Middle section of a 120 mm joint drive for a running robot, 2,400 a year. Heights are from its joint with the gear housing, which has a 108 mm bore and ten M3 threads on a 114 mm circle, the nearest 18 degrees to each side of the drive's plugs. Inside that bore, shimmed to stand 2.98 mm below the joint, lies a ring gear that this piece must clamp with a nip of 0.02 mm. Above the joint come two 17 × 26 × 5 mm rotor bearings, from 2 to 12 mm; a 108 mm stator with its core from 8 to 20 mm, its winding reaching 5.5 mm lower and a 4.2 mm locating peg on a 98.6 mm circle, which ends at 0.3 mm and stands 90 degrees anticlockwise from the plugs, seen from the cover; and the drive's cover at 30.1 mm, with a 108 mm spigot. The rotor's cup turns round the bearings. Grease must stay below. The stator reacts with 6.7 N m, and on some drives a cable clip with an M3 screw sits on the outside, 27 degrees from the plugs, to one side in left legs and to the other in right legs.

Rotor and stator must share an axis, so one 7075 turning holds both: the stator in the outer wall, and the bearings in a slim boss that stands up inside the rotor. That boss costs no length. Its wall is 1.8 mm, and a lip at the top stops the bearings.

The outer wall is 6 mm thick, which leaves 1.4 mm on each side of the 3.2 mm holes for the tie screws. Below the stator it steps in by 1.1 mm to form its seat. The clip threads go there, 4 mm above the joint, where 7.1 mm of metal holds a blind M3 hole.

A 2.5 mm floor parts motor from gears. The 3 mm spigot under it presses on the ring gear, and carries a groove 0.8 mm deep for a 1 mm O-ring. A shallow hole in the floor takes the stator's peg.

The part in CadQuery (millimetres):

```python
"""Large motor housing. Its joint with the gear housing lies at z = 26, the cover toward +z and the plugs toward +X."""

import math
import cadquery as cq

PITCH = {2: 0.4, 2.5: 0.45, 3: 0.5, 4: 0.7, 5: 0.8, 6: 1, 8: 1.25}  # ISO 261
TAP_DRILL = {d: round(d - pitch, 2) for d, pitch in PITCH.items()} | {8: 6.8}
PLAY = 0.04
BOND = 0.06
SEAT_PLAY = 0.03
CARRIER_ROOM = 1.7
HUB_SEAT = 8
STATOR_PEG = (4.2, 1.2)  # clocks the stator, and with it the board, to its housing
MAGNET_OVER = 2
BOARD_T = 1.6
CLIP_THREAD = 4.6

od = 120
motor = (108, 12, 5.5)  # stator diameter, stack, end winding
ring = 108  # ring gear's diameter
stages = ((5, 3, 5.4), (5, 3, 2.9))  # from the output inward: ratio, planets, width
bearing = (70, 86, 8)  # crossed rollers: bore, outside, width
journal = (17, 26, 5)  # rotor bearings: bore, outside, width
lip = 2.5
tie = (3, 10)  # thread, count
board_gap = 6.5
clip = 27  # direction of the threads for a cable clip in the motor housing, to each side

web = 2  # of the ring gear, which clamps the output bearing
gears = max(CARRIER_ROOM, web + 0.3) + sum(stage[2] + CARRIER_ROOM for stage in stages)
z_gears = lip + bearing[2]
z_split = z_gears + gears + 1.5
z_floor = z_split + 1.5
z_stack = z_floor + 1 + motor[2]
z_rotor = z_stack + motor[1] + MAGNET_OVER
z_nut = z_rotor - 2
z_journal = z_nut - HUB_SEAT
z_board = z_rotor + board_gap
z_cover = z_board + BOARD_T
tie_circle = (od + motor[0]) / 2
post_circle = motor[0] - 9.4


def chamfered(profile):
    """The corners of a half section whose points are (radius, z) or (radius, z, chamfer)."""
    out = []
    for k, (r, z, *edge) in enumerate(profile):
        for other in (profile[k - 1], profile[(k + 1) % len(profile)]) if edge else ():
            share = edge[0] / math.dist((r, z), other[:2])
            out.append((r + (other[0] - r) * share, z + (other[1] - z) * share))
        out += [] if edge else [(r, z)]
    return out


def motor_housing_profile():
    """The spigot carries the O-ring; the boss in the middle holds both rotor bearings inside the rotor."""
    spigot, stator, seat, z = (ring - PLAY) / 2, (motor[0] + BOND) / 2, (journal[1] + SEAT_PLAY) / 2, z_split
    top = z_journal + 1
    root, g0, g1 = ring - PLAY - 1.6, z - 2.1, z - 0.8
    return [
        (seat, z - 1, 0.4), (spigot - 2.2, z - 1), (spigot - 2.2, z - 3), (spigot, z - 3, 0.3),
        (spigot, g0), (root / 2, g0), (root / 2, g1), (spigot, g1), (spigot, z),
        (od / 2, z, 0.4), (od / 2, z_cover, 0.4), (stator, z_cover, 0.3),
        (stator, z_stack), (stator - 1.1, z_stack), (stator - 1.1, z_floor), (seat + 1.8, z_floor), (seat + 1.8, top),
        (seat - 1.2, top), (seat - 1.2, z_journal), (seat, z_journal),
    ]


housing = (
    cq.Workplane("XZ")
    .polyline(chamfered(motor_housing_profile()))
    .close()
    .revolve(360, (0, 0, 0), (0, 1, 0))
)

tie_holes = (
    cq.Workplane("XY", origin=(0, 0, z_split))
    .polarArray(tie_circle / 2, 180 / tie[1], 360, tie[1])
    .circle((tie[0] + 0.2) / 2)
    .extrude(z_cover - z_split)
)
peg_hole = (
    cq.Workplane("XY", origin=(0, post_circle / 2, z_floor))
    .circle((STATOR_PEG[0] + 0.1) / 2)
    .extrude(-(STATOR_PEG[1] + 0.2))
)
housing = housing.cut(tie_holes).cut(peg_hole)

# A blind thread for the cable clip to each side, drilled three pitches deeper
barrel_seat = cq.Workplane("YZ", origin=(od / 2, 0, z_floor + 2.5))
thread = barrel_seat.circle(3 / 2).extrude(-CLIP_THREAD)
drill = barrel_seat.circle(TAP_DRILL[3] / 2).extrude(-(CLIP_THREAD + 3 * PITCH[3]))
barrel_thread = thread.union(drill)
for way in (-1, 1):
    housing = housing.cut(barrel_thread.rotate((0, 0, 0), (0, 0, 1), way * clip))

result = housing
```
